- Job: carry the rear axle of a garden cart under its plastic tub.
- Datum: the tub's flat underside, at mid-width.
- Two M8 bolts come down through the floor, 48 mm each side of the middle, at 12 N·m. Each runs in a steel sleeve of 12 mm diameter, made to whatever length is needed.
- The axle is a loose 15.875 mm rod, 156 mm below the datum.
- Braces sit on the rod against the outside of this piece, with their inner faces 260 mm apart. They take the fore-and-aft forces.
- Load: 305 N upward from the rod on each side. When a wheel meets a kerb, the pull of the brace adds 275 N on that side. Margin 1.5.
- Wet, muddy surroundings.
- 30,000 a year; the bender has one 40 mm radius for this work.

One tube bent into an inverted U does the job without a weld. It is S235, 20 × 20 × 1.5 mm, draw-bent at 40 mm radius and powder coated. The legs are 260 mm apart outside, to meet the braces, and end 16 mm below the axle.

The weakest place is at the bolts: 580 N × 72 mm = 42 N·m on a section cut by both holes, about 130 MPa, or 195 MPa at 1.5 times.

Tightening an M8 across a hollow tube would crush it. The upper wall therefore has 12.4 mm holes that let the sleeves through, and the lower wall 9 mm holes that pass only the bolts. The sleeves stand on the lower wall and take the clamping force.

The axle holes are 16.5 mm, so the rod still slides in after coating. All holes lie in straight lengths, and the open feet drain.

The part in FreeCAD (millimetres):

```python
"""Rear arch."""

import math

import FreeCAD as App
import Part
from FreeCAD import Vector

FLOOR = -14  # underside of the tub, the datum; this and REAR_Z are heights from the hinge on which the cart's tub tips
REAR_Z = -170
M8_WIDE = 9
BUSH_D = 12
BUSH_HOLE = BUSH_D + 0.4
ARCH, ARCH_T, ARCH_CORNER, ARCH_R, LEG_END = 20, 1.5, 1.5, 40, 16
PIVOT_HOLE = 16.5
REAR_LEG_Y, ARCH_BOLT_Y = 120, 48
REAR_ARCH = (REAR_LEG_Y, FLOOR - ARCH / 2 - REAR_Z, [-ARCH_BOLT_Y, ARCH_BOLT_Y], BUSH_HOLE, M8_WIDE, PIVOT_HOLE)


def make_square(size, y, z):
    h = size / 2
    corners = [(-h, -h), (h, -h), (h, h), (-h, h), (-h, -h)]
    return Part.makePolygon([Vector(dx, y + dy, z) for dx, dy in corners])


def make_arch(leg_y, drop, holes, upper_d, lower_d, axle_d):
    """About the middle of its top bar, half the tube's height below the tub's underside; the axle lies `drop` below this origin."""
    foot = -drop - LEG_END
    bend_y = leg_y - ARCH_R
    mid = ARCH_R * math.sqrt(0.5)
    p1 = Vector(0, -leg_y, foot)
    p2 = Vector(0, -leg_y, -ARCH_R)
    p3 = Vector(0, -bend_y, 0)
    p4 = Vector(0, bend_y, 0)
    p5 = Vector(0, leg_y, -ARCH_R)
    p6 = Vector(0, leg_y, foot)
    path = Part.Wire([
        Part.LineSegment(p1, p2).toShape(),
        Part.Arc(p2, Vector(0, -bend_y - mid, mid - ARCH_R), p3).toShape(),
        Part.LineSegment(p3, p4).toShape(),
        Part.Arc(p4, Vector(0, bend_y + mid, mid - ARCH_R), p5).toShape(),
        Part.LineSegment(p5, p6).toShape(),
    ])

    outside = make_square(ARCH - 2 * ARCH_CORNER, -leg_y, foot).makeOffset2D(ARCH_CORNER)
    inside = make_square(ARCH - 2 * ARCH_T, -leg_y, foot)
    outer = path.makePipeShell([outside], True, False, 1)
    inner = path.makePipeShell([inside], True, False, 1)
    arch = outer.cut(inner)

    down = Vector(0, 0, -1)
    cuts = []
    for y in holes:
        top = Vector(0, y, ARCH / 2)
        cuts.append(Part.makeCylinder(upper_d / 2, ARCH / 2, top, down))
        cuts.append(Part.makeCylinder(lower_d / 2, ARCH, top, down))
    reach = leg_y + ARCH
    cuts.append(Part.makeCylinder(axle_d / 2, 2 * reach, Vector(0, -reach, -drop), Vector(0, 1, 0)))
    for tool in cuts:
        arch = arch.cut(tool)
    return arch.removeSplitter()


result = make_arch(*REAR_ARCH)
Part.show(result)
```
